- 300 a year: the moving table of a positioning slide. z from the slide's mounting face, x and y from the table's centre.
- Top 60 x 60 at z 30. Loads bolt on with M4 on a 25 mm grid (no centre hole) and M3 on a 32 mm square: 147 N over any corner hole.
- Rides on 3 mm balls, 19 a side at 3.1 pitch, centres at y ±20.6, z 20, 45° contact, about 30 N on the worst, preload included. They return 5.4 mm further out, at the same height.
- Fixed rails: flanks at y ±20, tops at z 23; ledges outside them at z 13.
- Ball-turning caps on both ends: M2 at y ±21 and 2.5 mm dowels at y ±14, all at z 26.75.
- Nut block below, top at z 23.5: M3 at x 4.5 and 21.5, y ±6, screwed from above.
- Sensor flag at the same height: M2 at x -6.5 and -0.5, y -4.25.
- Returning balls are greased from above. Wiped with alcohol and water.

The worst ball presses with about 30 N, 25 from the load over a corner hole and 5 from preload, so the raceways must be hard: 420 stainless, milled and drilled soft, hardened to 55 HRC, then ground on top, pad, ends and raceways.

The section is a 6 mm deck with two legs 8.8 mm wide, which hang outside the rails to z 17. The deck clears the rail tops by 1 mm and the legs clear the ledges by 4. Each leg holds a raceway and a 3.3 mm return bore, with 2.35 mm of wall outside it. The M4 holes over the legs stop about 1 mm short of that bore. Four M2 holes do break into it, for grease, and take sunk plugs.

A pad 22 mm wide stands 0.5 mm below the deck, so that only this band is ground for nut block and flag. Bell mouths ease balls into the raceways, and the return bores are countersunk.

CAD program (build123d, mm):

```python
"""Table."""

from math import radians, sin, tan
from build123d import *

WIDTH = 60
PITCH = {2: 0.4, 2.5: 0.45, 3: 0.5, 4: 0.7}  # ISO metric coarse
CLEAR = {2: 2.2, 2.5: 2.9, 3: 3.4, 4: 4.5}
DRILL_POINT = 140
RIB_OUT = 20
DOWEL_SLIP = 2.6
DOWEL_HOLE = 4
BALL_D = 3  # the ball that fits the ground raceways without play
RACE_Y, RACE_Z = 20.6, 20  # centre line of the loaded balls
ARCH_R, CONTACT_ANGLE = 1.7, 45  # Gothic arch; for want of a form wheel each flank is ground flat on its contact tangent
RELIEF_W = 1.4
TABLE_RELIEF = 1.9
ENTRY_L, ENTRY_FLARE = 2, 0.15  # bell mouths at both ends of the table's raceways and at the rails' free end
TURN_R = 2.7
RETURN_Y = RACE_Y + 2 * TURN_R
RETURN_D = 3.3
RETURN_MOUTH = 3.8
TABLE_L, TABLE_Z, TABLE_EDGE = 60, 30, 1
TABLE_END = TABLE_L / 2
LEG_Z, LEG_Y, DECK_Z, DECK_R = 17, 2 * RACE_Y - RIB_OUT, 24, 0.762
PAD_Z, PAD_HALF = 23.5, 11  # ground band for the nut block and the flag
GRID, INNER_GRID = 25, 16
LEG_HOLES = [(x, y) for x in (-GRID, 0, GRID) for y in (-GRID, GRID)]
DECK_HOLES = [(-GRID, 0), (GRID, 0)]
INNER_HOLES = [(x, y) for x in (-INNER_GRID, INNER_GRID) for y in (-INNER_GRID, INNER_GRID)]
LEG_THREAD, LEG_DRILLED, MOUTH = 5.5, 6.8, 0.2
PLUG_HOLES = [(x, y) for x in (-GRID / 2, GRID / 2) for y in (-GRID, GRID)]
PLUG_BORE, PLUG_BORE_DEPTH, PLUG_THREAD, PLUG_DRILLED = 4.4, 2.1, 6.9, 9.5
BLOCK_HOLES = [(x, y) for x in (4.5, 21.5) for y in (-6, 6)]
BLOCK_BORE, BLOCK_BORE_DEPTH = 6.5, 3.8
FLAG_X, FLAG_HOLE_Y, FLAG_HOLE_PITCH = -3.5, -4.25, 6
FLAG_HOLES = [(FLAG_X + s * FLAG_HOLE_PITCH / 2, FLAG_HOLE_Y) for s in (-1, 1)]
SIDE_HOLE_X, SIDE_HOLE_Z, SIDE_THREAD, SIDE_DRILLED = 6, 23.5, 4, 5
CAP_TOP = 29.5
CAP_SCREW_Y, CAP_SCREW_Z, CAP_THREAD, CAP_DRILLED = 21, 26.75, 5.3, 6.2
CAP_DOWEL_Y = 14
DOWN = (Align.CENTER, Align.CENTER, Align.MAX)
SIDES = (-1, 1)


def facing(origin, normal):
    """A place on a face whose outward normal is given."""
    return Plane(origin, z_dir=normal).location


def both_sides(half):
    """A closed outline from its right half."""
    return half + [(-u, v) for u, v in reversed(half)]


def plain_hole(d, depth):
    Cylinder(d / 2, depth, align=DOWN, mode=Mode.SUBTRACT)


def blind_hole(d, depth):
    """A drilled hole that ends in the drill's point."""
    plain_hole(d, depth)
    with Locations((0, 0, -depth)):
        Cone(0, d / 2, d / 2 / tan(radians(DRILL_POINT / 2)), align=DOWN, mode=Mode.SUBTRACT)


def countersink(d):
    Cone(0, d / 2, d / 2, align=DOWN, mode=Mode.SUBTRACT)


def tapped_hole(size, thread, drilled=None):
    """A metric thread at its major diameter, with the core hole below it."""
    plain_hole(size, thread)
    if drilled:
        blind_hole(size - PITCH[size], drilled)


def raceway(toward, relief):
    """Gothic arch round the ball's centre, with its relief slot on the side toward which it is cut."""
    shift = (ARCH_R - BALL_D / 2) * sin(radians(CONTACT_ANGLE))
    with BuildSketch() as arch:
        with Locations((-toward * shift, -shift)):
            Circle(ARCH_R)
        with Locations((-toward * shift, shift)):
            Circle(ARCH_R, mode=Mode.INTERSECT)
        with Locations((toward * relief / 2, 0)):
            Rectangle(relief, RELIEF_W)
    return arch.sketch


def bell_mouth():
    """Eases the balls into a raceway; the cone runs out inside the ball's own room."""
    Cone(BALL_D / 2 - ENTRY_FLARE / 2, BALL_D / 2 + ENTRY_FLARE, 1.5 * ENTRY_L, align=DOWN, mode=Mode.SUBTRACT)


with BuildPart() as table:
    with BuildSketch(Plane.YZ) as section:
        Polygon(*both_sides([(PAD_HALF, PAD_Z), (PAD_HALF, DECK_Z), (LEG_Y, DECK_Z), (LEG_Y, LEG_Z), (WIDTH / 2, LEG_Z), (WIDTH / 2, TABLE_Z)]), align=None)
        chamfer([v for v in section.vertices() if abs(v.X) == WIDTH / 2], TABLE_EDGE)
        fillet([v for v in section.vertices() if abs(abs(v.X) - LEG_Y) < 0.01 and v.Y > RACE_Z], DECK_R)
        for s in SIDES:
            with Locations((s * RACE_Y, RACE_Z)):
                add(raceway(s, TABLE_RELIEF), mode=Mode.SUBTRACT)
            with Locations((s * RETURN_Y, RACE_Z)):
                Circle(RETURN_D / 2, mode=Mode.SUBTRACT)
    extrude(amount=TABLE_END, both=True)
    chamfer(table.edges().filter_by(Axis.Y).group_by(Axis.Z)[-1], TABLE_Z - CAP_TOP)
    # Mouths of the raceways and of the return bores
    with Locations(*[facing((e * TABLE_END, s * RACE_Y, RACE_Z), (e, 0, 0)) for e in SIDES for s in SIDES]):
        bell_mouth()
    with Locations(*[facing((e * TABLE_END, s * RETURN_Y, RACE_Z), (e, 0, 0)) for e in SIDES for s in SIDES]):
        countersink(RETURN_MOUTH)
    # Threads for the load
    with Locations(*[(x, y, TABLE_Z) for x, y in LEG_HOLES]):
        tapped_hole(4, LEG_THREAD, LEG_DRILLED)
        countersink(4 + 2 * MOUTH)
    with Locations(*[(x, y, TABLE_Z) for x, y in DECK_HOLES]):
        tapped_hole(4, TABLE_Z - PAD_Z)
        countersink(4 + 2 * MOUTH)
    with Locations(*[(x, y, TABLE_Z) for x, y in INNER_HOLES]):
        tapped_hole(3, TABLE_Z - DECK_Z)
        countersink(3 + 2 * MOUTH)
    # Grease holes into the return bores
    with Locations(*[(x, y, TABLE_Z) for x, y in PLUG_HOLES]):
        plain_hole(PLUG_BORE, PLUG_BORE_DEPTH)
        tapped_hole(2, PLUG_THREAD, PLUG_DRILLED)
    # Screws of the nut block and of the flag, and the thread in the side
    with Locations(*[(x, y, TABLE_Z) for x, y in BLOCK_HOLES]):
        plain_hole(CLEAR[3], TABLE_Z - PAD_Z)
        plain_hole(BLOCK_BORE, BLOCK_BORE_DEPTH)
    with Locations(*[(x, y, TABLE_Z) for x, y in FLAG_HOLES]):
        tapped_hole(2, TABLE_Z - PAD_Z)
    with Locations(facing((SIDE_HOLE_X, -WIDTH / 2, SIDE_HOLE_Z), (0, -1, 0))):
        tapped_hole(2.5, SIDE_THREAD, SIDE_DRILLED)
    # Screws and dowels of the end caps
    with Locations(*[facing((e * TABLE_END, s * CAP_SCREW_Y, CAP_SCREW_Z), (e, 0, 0)) for e in SIDES for s in SIDES]):
        tapped_hole(2, CAP_THREAD, CAP_DRILLED)
    with Locations(*[facing((e * TABLE_END, s * CAP_DOWEL_Y, CAP_SCREW_Z), (e, 0, 0)) for e in SIDES for s in SIDES]):
        blind_hole(DOWEL_SLIP, DOWEL_HOLE)

result = table.part
```
